- Wall of the bay round a heated block. With the plate below it must hold 5 mL of spilt liquid and keep the block's heat off the case.
- Datum: centre of the plate's upper face.
- Plate: 75 x 51 mm, 10 mm thick. A sensor bore begins 4.4 mm down its front edge.
- Block: 71 x 47 mm, 46.5 mm high, lifted straight out.
- Case: lowered over this part; its opening is 77.6 x 53.6 mm at 43 mm up and widens downwards.
- Plate at 0 to 100 °C in use and 120 °C in a fault.
- Condensation, soap, ethanol.
- 4,000 a year.

This wall stands on metal that can reach 120 °C, so I choose flame-retardant PBT with 30% glass, injection moulded.

It rises 46 mm, ending 3 mm above the case's opening and 0.5 mm below the block's top. The rim is 77.2 x 53.2 mm outside, which centres the case with 0.2 mm of play a side. The wall is 2.5 mm thick.

Both faces widen downwards by 0.5°, so the core leaves from below and the case drops on without binding. Inside, the bay grows from 72.2 x 48.2 mm to 73 x 49 mm. The space round the block averages 191 mm² and holds 8.8 mL.

At the foot a skirt laps the plate's edge by 4 mm, stopping short of the sensor bore. A gap of 0.3 mm all round takes silicone, which seals the joint.

The part in build123d (millimetres):

```python
"""Liner. Heat-proof wall of the bay: with the seat it makes a shut cup, which keeps spills and condensate for wiping out."""

from build123d import *

BAY_GAP = 0.6
LEDGE = 2.5
COLLAR_Z = 104.5
COLLAR_R = 0.8
BLOCK_W = 71
BLOCK_D = 47
BLOCK_H = 46.5
BLOCK_R = 0.5
BLOCK_PROUD = 0.5
SEAT_W = 75
SEAT_D = 51
LINER_DRAFT, SKIRT, BOND = 0.5, 4, 0.3  # the liner's skirt laps the seat's edge, with room for the silicone
BLOCK_TOP = COLLAR_Z + BLOCK_PROUD
BLOCK_Z = BLOCK_TOP - BLOCK_H
BAY_W, BAY_D = BLOCK_W + 2 * BAY_GAP, BLOCK_D + 2 * BAY_GAP
COLLAR_W, COLLAR_D = BAY_W + 2 * LEDGE, BAY_D + 2 * LEDGE


def liner_body(inset):
    """The liner's outside, so far inside its outer face; z = 0 is the seat's upper face."""
    with BuildPart() as body:
        with BuildSketch(Plane.XY.offset(COLLAR_Z - BLOCK_Z)):
            RectangleRounded(COLLAR_W - 2 * inset, COLLAR_D - 2 * inset, BLOCK_R if inset else COLLAR_R)
        extrude(amount=BLOCK_Z - COLLAR_Z - SKIRT, taper=-LINER_DRAFT)
    return body.part


with BuildPart() as liner:
    add(liner_body(0))
    fillet(liner.faces().sort_by(Axis.Z)[-1].edges(), 0.5)
    add(liner_body(LEDGE), mode=Mode.SUBTRACT)
    with BuildSketch():
        RectangleRounded(SEAT_W + 2 * BOND, SEAT_D + 2 * BOND, BLOCK_R)
    extrude(amount=-SKIRT, taper=-LINER_DRAFT, mode=Mode.SUBTRACT)

result = liner.part
```
